- Long rail of the instrument frame on a rover, used at the bottom and at the top.
- Datum: its front end.
- The frame may be 430 long overall, including a 3 mm plastic cap on each end of the rail.
- Posts 30 mm square stand at 15 and 409. At the bottom, cross rails also meet it at 15, 149, 281 and 409. At the top, an antenna mast stands at 212.
- Users clamp instruments anywhere along it with M6 nuts for 30 mm profile, slot 8.
- Load: 40 kg of payload on two rails, so about 200 N at mid-span in the worst case.
- Rain and sun.
- Four per rover, 80 a year.

The users' clamps call for 30 × 30 profile with slot 8, so I buy it in 6063 aluminium, anodised black against the weather, and saw it to 424 mm. The two caps bring it to 430.

All joints are brackets with nuts in the slots, so the rail needs no drilling. One length serves top and bottom, and an instrument can sit anywhere.

Strength is no concern. With 200 N in the middle of 394 mm between posts, the moment is 20 N m. The lips beside the upper and lower slots alone, four strips of 10.9 × 2.1 mm about 14 mm from the middle, give a section modulus of some 1,190 mm³. That makes 17 MPa, far below what the alloy bears.

The 6.8 mm core hole holds the caps' plugs.

CAD program (CadQuery, mm):

```python
"""Side rail, drawn along z about its middle: its front end lies at z = -212."""

import cadquery as cq

PROFILE, SLOT, LIP, CORE_HOLE, CORNER_HOLE, CAP = 30, 8.2, 2.1, 6.8, 3.4, 3
CAGE_LENGTH = 430
SIDE_RAIL = CAGE_LENGTH - 2 * CAP


def profile_corners():
    half = PROFILE / 2
    groove = [(half, -half), (half, -SLOT / 2), (half - LIP, -SLOT / 2), (half - LIP, -8.25), (10.2, -8.25), (6, -4.05),
              (6, 4.05), (10.2, 8.25), (half - LIP, 8.25), (half - LIP, SLOT / 2), (half, SLOT / 2)]
    corners = []
    for _ in range(4):
        corners += groove
        groove = [(-y, x) for x, y in groove]  # a quarter turn
    return corners


length = SIDE_RAIL

rail = (
    cq.Workplane("XY")
    .polyline(profile_corners())
    .close()
    .extrude(length / 2, both=True)
    .edges("|Z and (>X or <X) and (>Y or <Y)")
    .fillet(2)
)
rail = rail.faces(">Z").workplane(origin=(0, 0, 0)).hole(CORE_HOLE)
rail = rail.faces(">Z").workplane(origin=(0, 0, 0)).rarray(23, 23, 2, 2).hole(CORNER_HOLE)

result = rail
```
